Two disc thyristors of 2.6 kg stand one above the other between heat sinks, and are carried to the cabinet before they are clamped. Their centring pins stand only 1.3 mm proud. Design the part that keeps the discs on their pins on the way. The pins alone must set the discs' position.

Sizes in mm, from the midpoint between the discs:

- Disc axes at heights ±130. The middle rib of each ceramic is 142 across and 2.5 thick, halfway between the sinks. The next ribs start 3.75 to either side of that plane.
- A 150 flange sits at one end of each disc. The part goes on from the other end.
- Clamp bolts in 22 mm sleeves at x 0, heights ±35 and ±225.
- Gate leads leave on the right, from x 65 outward.
- The sinks are 26 apart, 190 wide and 510 high overall.

The part stays in service, with 784 V peak between the sinks and about 105 °C. Make 240 a year.

Anything rigid would compete with the pins for the discs' position, and could chip the ceramic. So the locator is soft: silicone rubber, which also insulates and stands 105 °C for good.

It hangs on the four bolt sleeves. Its holes there are 21.5 mm for sleeves of 22, so it grips them. The two large bores are 142 mm and fit the middle ribs without squeeze, so by themselves they could let a disc slide the 1.3 mm off its pin. Silicone adhesive therefore bonds each rib to its bore, and cures before the pair is carried. It is as soft as the sheet, so the pins still set the position. At 6 mm thick the sheet reaches 3 mm to each side of the middle plane and stays clear of the next ribs.

The right edge lies at x 56, inside the bores' radius of 71, so each bore is open there for the gate leads. The opening is 2 x √(71² - 56²) = 87 mm high, too small for the disc to slip out. On the left a 21 mm strip joins everything, and ends 3 mm inside the sinks' edge. The height of 510 matches the sinks.

Laser cutting from sheet needs no mould, which suits 240 a year.

CAD program (CadQuery, mm):

```python
"""Disc locator. Keeps the discs on their pins while a pair is carried. It is rubber: it grips the bolts' sleeves and gives to the ceramic, so the pins alone centre the discs."""

import cadquery as cq

DISC_D = 150
SHED_D, LOCATOR_XS, LOCATOR_GRIP = DISC_D - 8, (-92, 56), 0.5
SINK_L = 250
SINK_GAP = 10
COVER_T = 6
TIER_L = 2 * SINK_L + SINK_GAP
PAIR_ZS = (-(SINK_L + SINK_GAP) / 2, (SINK_L + SINK_GAP) / 2)
TIE_ZS = (-95, 95)
TIE_SLEEVE = 22


def tie_points(disc_zs):
    return [(0, z + tie) for z in disc_zs for tie in TIE_ZS]


holes = (
    cq.Workplane("XZ")
    .pushPoints([(0, z) for z in PAIR_ZS])
    .circle(SHED_D / 2)
    .extrude(COVER_T / 2, both=True)
    .pushPoints(tie_points(PAIR_ZS))
    .circle((TIE_SLEEVE - LOCATOR_GRIP) / 2)
    .extrude(COVER_T / 2, both=True)
)

locator = (
    cq.Workplane("XZ")
    .center(sum(LOCATOR_XS) / 2, 0)
    .rect(LOCATOR_XS[1] - LOCATOR_XS[0], TIER_L)
    .extrude(COVER_T / 2, both=True)
    .cut(holes)
)

result = locator
```
